A metal teapot with a round belly needs something to stand on that keeps its hot floor off the table. Measured from the table, the pot's flat underside is at 3.5 mm and runs out to 36.2 mm radius; from there the wall turns up through a heel of 3.6 mm radius into a flank that leans outward. The full pot weighs 15.4 N. Its handle, folded out to one side, reaches 69.5 mm from the axis, and a 15 N push down there must not tip the full pot. The joint sees hot water, washing and daily setting down, and everything in view is silver-plated. We build 300 pots a year.

Tipping sets the diameter. For 15 N at 69.5 mm against 15.4 N of pot, the standing edge must be at least 34.3 mm from the axis. I make the foot 75 mm across at the table, which holds to about 17 N.

The ring is turned from nickel silver tube, which takes the braze and the plate. Its bore is 71 mm, leaving a wall 2 mm thick at the table. The outside widens to 79 mm at the top, 4.5 mm up, so that it reaches round the heel: the heel is at about 38.7 mm radius there, and the ring leaves a ledge of 0.8 mm beside it for the braze.

The seat is turned to the underside and heel, so the ring centres itself on the pot before brazing. A 0.5 mm radius on the outer bottom edge spares the tablecloth.

CAD program (FreeCAD, mm):

```python
"""Foot ring."""

import FreeCAD as App
import Part
from FreeCAD import Vector

BOTTOM_Z, HEEL_R = 3.5, 3.6
FLANK = [(38.5, BOTTOM_Z), (47, 22.5)]  # radius, height
FOOT_R, FOOT_TOP_R, FOOT_H = 37.5, 39.5, 4.5
FOOT_BORE = 71


def round_bottom(solid, radius):
    """Fillet the lowest edge of the solid."""
    edge = min(solid.Edges, key=lambda e: e.CenterOfMass.z)
    return solid.makeFillet(radius, [edge])


# The lower end of the body, which the foot fits around
(bottom_r, bottom_z), (top_r, top_z) = FLANK
body = Part.makeCone(bottom_r, top_r, top_z - bottom_z, Vector(0, 0, bottom_z))
body = round_bottom(body, HEEL_R)

foot = round_bottom(Part.makeCone(FOOT_R, FOOT_TOP_R, FOOT_H), 0.5)
foot = foot.cut(Part.makeCylinder(FOOT_BORE / 2, FOOT_H + 2, Vector(0, 0, -1)))

result = foot.cut(body)
Part.show(result)
```
